Water may drip down inside a cleaning robot onto its control electronics. A hood covers them, but eight cables have to enter from above. Please close that entry.

The gap lies in a steel channel: a flat web, with flanges 214.5 mm apart inside and inner bend radii of 4.76 mm. The hood's lip is 12 mm high, runs the whole width, and stands 18 mm from the web when the hood is screwed on.

The cables are 4 mm thick and run straight down, 11.2 mm from the web. Measured from the channel's centre they lie at -72, -58, -36, -24, -12, 0, 22 and 54 mm. They carry plugs too large to thread through, and one may be changed in service.

Nothing loads the piece but the hood. 150 a year.

Soft closed-cell foam suits this: it takes up the lip's unevenness and does not soak up water. The piece is a strip 214.5 long and 12 high, laser-cut to shape, so a changed cable layout needs no new tool. It is glued to the web.

I make it 24 mm deep. The lip presses it to 18, a squeeze of a quarter, which keeps it tight along the whole width. Its two corners at the web are rounded to 4.76 mm to fill the channel's bends.

Each cable gets a 4 mm hole where it runs, 11.2 mm from the web in the free strip. The squeeze carries the hole to about 8.4 mm, and the thin cable bends those 2.8 mm with it. From every hole a 0.6 mm slit leads to the free edge, so a cable goes in sideways with its plug already on. The flanges hold the strip at both ends, so the squeezed foam tends to close the slits.

The closest holes are 12 mm apart, which leaves 8 mm of foam between them.

The model, in OpenSCAD:

```openscad
// Cable seal. Slit from its free edge to each cable.
//
// Drawn unsqueezed, in its place in the robot: x = 0 is the centre of the channel (MAST), the web's face
// lies at y = -203.24 with the free edge toward +y, and the strip stands from z = 834 to 846.

$fn = 96;
eps = 0.01;

PLATE = 4.76;

MAST_Y = -208;
MAST_HALF = 112;
HOOD_Z = [555, 846];

// the foam strip through which cables come in from above; the hood squeezes it by a quarter
SEAL_DEEP = 24;
SEAL_H = 12;
SEAL_Y = -192;
SEAL_WAYS = [
    ["stop", -72],
    ["far drop", -58],
    ["right eye", -36],
    ["sump float", -24],
    ["computer", -12],
    ["start", 0],
    ["left eye", 22],
    ["converter", 54],
];

// The strip, rounded where it sits in the corners of the channel.
module strip() {
    half = MAST_HALF - PLATE;
    hull() {
        for (side = [-1, 1])
            translate([side * (half - PLATE), MAST_Y + 2 * PLATE])
                circle(r = PLATE);
        translate([-half, MAST_Y + 2 * PLATE])
            square([2 * half, SEAL_DEEP - PLATE]);
    }
}

// A cable's hole, with its slit out through the free edge.
module way() {
    circle(r = 2);
    translate([-0.3, 0])
        square([0.6, MAST_Y + PLATE + SEAL_DEEP - SEAL_Y + eps]);
}

module seal() {
    translate([0, 0, HOOD_Z[1] - SEAL_H])
        linear_extrude(height = SEAL_H)
            difference() {
                strip();
                for (cable = SEAL_WAYS)
                    translate([cable[1], SEAL_Y])
                        way();
            }
}

seal();
```
